- Clamps two rubber hubs on a plastic bush, inside the firewall boot of a steering shaft.
- Datum: the square shoulder of the bush's snap barb. The bush is 35.5 mm outside, the barb 36.5 mm, with a ramp on its far side.
- The hubs are 41 mm outside and 22.4 mm long in all when free. They rest against a flange whose face is 22 mm from the datum, and must stay shortened by at least 2 mm.
- The squeezed rubber mustn't bulge outward at this end.
- A rubber fold surrounds the place; stay within 55 mm diameter.
- Fitted once by a straight push. Warm, damp, with silicone grease about.
- 50,000 needed each year.

One push has to fit it and the rubber then pushes back for good, so it is a snap ring in PA6, tough enough to stretch over the barb. The bore is 35.6 mm. Passing the 36.5 mm barb stretches it by 0.9 / 35.6 = 2.5%, and it then drops behind the shoulder.

The web is 2 mm thick. That leaves 20 mm for 22.4 mm of rubber, a squeeze of 2.4 mm. A skirt reaches 3 mm further, over the hub. Its 40.2 mm bore grips the 41 mm rubber by 0.4 mm a side and stops it from bulging.

The skirt is about 1.5 mm thick and opens slightly toward its mouth, which lets the ring leave an injection mould without slides. With a square edge the mouth would be 40.6 mm wide, still 0.4 mm under the rubber, and could catch the hub's end instead of guiding it in. So the mouth has a 0.8 mm chamfer inside, which opens it to 42.2 mm and leaves 2.2 mm of the skirt to grip. At 43.4 mm across, the ring stays clear of the fold.

The part in OpenSCAD (millimetres):

```openscad
// Retaining ring. Snaps behind the bush's barb and squeezes the hubs of both folds against its flange.
// The barb's shoulder is at z = 21, and the flange lies further up z.

$fn = 192;

HUB_D = 41;
RUBBER_GRIP = 0.4;
BUSH_D = 35.5;
RING_Z = 21;
RING_T = 2;
RING_SKIRT = 3;
LEAD_IN = 0.8;  // chamfer inside the skirt's mouth, guides the hub's end in

bore = BUSH_D / 2 + 0.05;
skirt = HUB_D / 2 - RUBBER_GRIP;
top = RING_Z + RING_T;

function unit(v) = v / norm(v);

// arc of radius r that rounds the corner p between its neighbours a and b
function fillet(a, p, b, r, steps = 16) =
    let (
        u = unit(a - p),
        v = unit(b - p),
        half = acos(u * v) / 2,
        centre = p + unit(u + v) * r / sin(half),
        start = p + u * r / tan(half) - centre,
        from = atan2(start[1], start[0]),
        sweep = -sign(cross(u, v)) * (180 - 2 * half)
    )
    [for (i = [0 : steps])
        let (angle = from + sweep * i / steps)
        centre + r * [cos(angle), sin(angle)]];

module profile() {
    bottom_in = [bore, RING_Z];
    bottom_out = [skirt + 1.6, RING_Z];
    mouth_out = [skirt + 1.5, top + RING_SKIRT];
    mouth_in = [skirt + 0.2 + LEAD_IN, top + RING_SKIRT];
    lead_in_end = [skirt + 0.2, top + RING_SKIRT - LEAD_IN];
    corner = [skirt, top];
    ring_top = [bore + 0.3, top];

    // inner corner between the ring and its skirt
    inner_arc = fillet(lead_in_end, corner, ring_top, 0.6);
    // outer bottom edge
    outer_arc = fillet(bottom_in, bottom_out, mouth_out, 1);

    polygon(concat(
        [bottom_in],
        outer_arc,
        [mouth_out, mouth_in, lead_in_end],
        inner_arc,
        [ring_top, [bore, top - 0.6]]
    ));
}

rotate_extrude()
    profile();
```
